On a spraying drone this part fixes a 22 mm round lance to a 20 mm round landing leg, and the same part also holds a 22 mm battery socket on another leg, so 3,000 are needed a year. The two axes pass 25 mm apart and cross at 1.7° off square, because the lance dips forward; either tube must be free to slide and turn until it is set, and must come off with ordinary hand tools. In a 3 g landing the lance loads its front clamp with about 200 N, mostly along the leg, and the part is often wet with detergent or thinned paint.

Two split rings in one piece do the job, moulded in PA6-GF30, which is stiff enough to grip and doesn't corrode against the tubes.

With axes 25 mm apart and radii of 10 and 11 mm, 4 mm of material remains between the bores. Each ring is 16 mm wide with a wall of 3.2 mm at its middle, and has a 2 mm slit closed by its own M4 screw. So the lance can be shifted without losing the clamp's place on the leg. At a friction of 0.2, holding 200 N takes 1,000 N of total grip round the leg, well within what an M4 screw gives.

The 1.7° is built into the second ring, so neither tube is forced. That bore lies across the mould, so it is cored slightly small and drilled to 22 mm afterwards. The slits widen toward their ends, so the mould's blades draw out.

The model, in CadQuery:

```python
"""Cross clamp."""

from math import radians, tan
import cadquery as cq

RIB_DRAFT = 0.6
LEG_D = 20
PINCH_R = 16
SLIT = 2
EAR_HALF = 6
CROSS_W = 16
CROSS_OFFSET = 25
LANCE_D = 22
LANCE_DIP = 1.7
BOLT_HOLE = 4.2


def pinch_ring(bore, width, reach, angle=RIB_DRAFT):
    """A slit ring about z whose ears point to +x, with its bore and bolt hole."""
    r, half = bore / 2 + 3.2, width / 2
    top_r = r - half * tan(radians(angle))
    ring = (
        cq.Workplane("XZ")
        .polyline([(0, -half), (top_r, -half), (r, 0), (top_r, half), (0, half)])
        .close()
        .revolve(360, (0, 0, 0), (0, 1, 0))
    )
    ears = (
        cq.Workplane("XY")
        .center((reach + 5) / 2, 0)
        .rect(reach + 5, 2 * EAR_HALF)
        .extrude(half, taper=angle)
    )
    ring = ring.union(ears).union(ears.mirror("XY"))

    gap = SLIT / 2 + half * tan(radians(angle + 1))
    waist = [(SLIT / 2, 0), (gap, half), (-gap, half), (-SLIT / 2, 0), (-gap, -half), (gap, -half)]
    slit = cq.Workplane("YZ").polyline(waist).close().extrude(reach + 6)
    core = cq.Workplane("XY").circle(bore / 2).extrude(20, both=True)
    bolt = cq.Workplane("XZ", origin=(reach, 0, 0)).circle(BOLT_HOLE / 2).extrude(10, both=True)
    return ring.cut(slit).cut(core).cut(bolt)


CROSS_RING = cq.Location((-CROSS_OFFSET, 0, 0), (1, 0, 0), -90 - LANCE_DIP) * cq.Location((0, 0, 0), (0, 0, 1), 180)

leg_ring = pinch_ring(LEG_D, CROSS_W, PINCH_R)
lance_ring = pinch_ring(LANCE_D, CROSS_W, PINCH_R + 1, RIB_DRAFT + LANCE_DIP)

result = leg_ring.union(cq.Workplane(obj=lance_ring.val().moved(CROSS_RING)))
```
